A camera unit hangs from this bracket, which slides up and down inside an aircraft. The datum is where the front plane of two rail blocks meets the level of the dampers' tops, on the middle line. The blocks are centred 17 mm left, 22.6 and 58.1 mm down, with M3 holes 15 mm apart across and 16 and 10 apart in height. Four rubber dampers with M3 threads hang below, 27 mm either side, 38.6 and 72.6 mm ahead. A crank turns in a plane just behind the bracket, about a point 4 mm right and 66.6 down; its 6 mm pin, at 21.5 mm radius, drives the bracket through half a turn. Fully up, the pin must stop 6° past its top, on the left. A landing then loads the dampers with 400 N downward. Sixty a year.

The blocks are upright and the dampers level, so the bracket is one sheet folded once: laser-cut 5052-H32, 68 mm wide, with its holes drilled in a jig after folding.

The landing bends the leg most at the upper block's top screws. There 400 N x 53 mm = 21 N m acts on 61 mm of plate. In 4.76 mm sheet that gives 92 MPa, against a yield of 193. In 3.42 mm sheet it would be 179, with little left for the blocks' sideways offset. The inside radius of the fold is 6 mm.

The pin runs in a level slot, 6.2 mm high and 30 long, which turns the crank's circle into a straight lift. The slot's left end is the stop past dead centre.

The top is open in the middle from the front, 36 mm wide, and the leg is cut away low on the right.

CAD program (OpenSCAD, mm):

```openscad
/* Lift bracket. Rides on the rail's two blocks and carries the turret on its dampers; the crank's pin runs in its slot.
x runs right, y ahead and z up; the brief's datum lies at x 0, y -567.58, z 178.56. */

$fn = 96;

ALLOY = 2.28;
BASE_THICK = 3.42;
PLATE = 4.76;
LEAD_IN = 0.5;  // spare length at the slot's right end
LIFT_FRAME_Y = -581;
BALL_Y = -512;
BALL_Z = 98;
FORK_TOP = 48;
PAN_HIGH = 18;
DAMPERS = [54, 34];
DAMPER_HIGH = 10;
GIMBAL_PLATE = [68, 48];
DECK_Z = BALL_Z + FORK_TOP + 2 * ALLOY + PAN_HIGH + DAMPER_HIGH;  // underside of the lift bracket
CRANK_AT = [4, 112];
THROW = 21.5;
PAST_CENTRE = 6;
CRANK_PIN = [6, 12];
CRANK_SLOT = 6.2;
RAIL_X = -17;
BLOCK = [20, 10];
BLOCK_HOLES = 15;
BLOCKS = [[156, 40, 16], [120.5, 29, 10]];  // a long block and a short one share the landing's 21 N m: z, long, between the holes
BRACKET_FRONT = -490;
BRACKET_BEND = 6;
BRACKET_FOOT = 110;
BRACKET_STEP = [-4, 125];
BRACKET_WINDOW = [36, 32];

RAIL_Y = LIFT_FRAME_Y + BASE_THICK;
PIN_AT = CRANK_AT + THROW * [-sin(PAST_CENTRE), cos(PAST_CENTRE)];  // x, z
BRACKET_Y = RAIL_Y + BLOCK[1];
HOLE_R = 1.7;
eps = 0.01;

function corners_of(wide, long) = [for (u = [1, -1], v = [1, -1]) [u * wide / 2, v * long / 2]];

BLOCK_SCREWS = [for (b = BLOCKS, c = corners_of(BLOCK_HOLES, b[2])) [RAIL_X + c[0], b[0] + c[1]]];

// lower left corner at the origin
module rounded_rectangle(size, r) {
    translate([r, r])
        offset(r = r)
            square([size[0] - 2 * r, size[1] - 2 * r]);
}

module bend_outline(grow) {
    translate([BRACKET_Y + PLATE - grow, DECK_Z + grow - 150])
        rounded_rectangle([150, 150], BRACKET_BEND + grow);
}

// y across, z up
module bracket_profile() {
    intersection() {
        difference() {
            bend_outline(PLATE);
            bend_outline(0);
        }
        translate([BRACKET_FRONT - 100, BRACKET_FOOT])
            square(100);
    }
}

module bracket_top_cuts() {
    wide = BRACKET_WINDOW[0];
    long = BRACKET_WINDOW[1];
    translate([-wide / 2, BALL_Y - long / 2])
        rounded_rectangle([wide, 2 * long], 12);
}

// The slot's left end is the crank's stop.
module bracket_leg_cuts() {
    left = PIN_AT[0] - CRANK_PIN[0] / 2;
    right = CRANK_AT[0] + THROW + CRANK_SLOT / 2 + LEAD_IN;
    hull()
        for (x = [left + CRANK_SLOT / 2, right - CRANK_SLOT / 2])
            translate([x, PIN_AT[1]])
                circle(d = CRANK_SLOT);
    translate([BRACKET_STEP[0], BRACKET_STEP[1] - 40])
        rounded_rectangle([60, 40], 5);
}

module bracket() {
    difference() {
        rotate([90, 0, 90])
            linear_extrude(GIMBAL_PLATE[0], center = true)
                bracket_profile();

        translate([0, 0, DECK_Z - eps])
            linear_extrude(PLATE + 2 * eps)
                bracket_top_cuts();

        translate([0, BRACKET_Y + PLATE + eps, 0])
            rotate([90, 0, 0])
                linear_extrude(PLATE + 2 * eps)
                    bracket_leg_cuts();

        for (c = corners_of(DAMPERS[0], DAMPERS[1]))
            translate([c[0], BALL_Y + c[1], DECK_Z - eps])
                cylinder(r = HOLE_R, h = PLATE + 2 * eps);

        for (s = BLOCK_SCREWS)
            translate([s[0], BRACKET_Y + PLATE + eps, s[1]])
                rotate([90, 0, 0])
                    cylinder(r = HOLE_R, h = PLATE + 2 * eps);
    }
}

bracket();
```
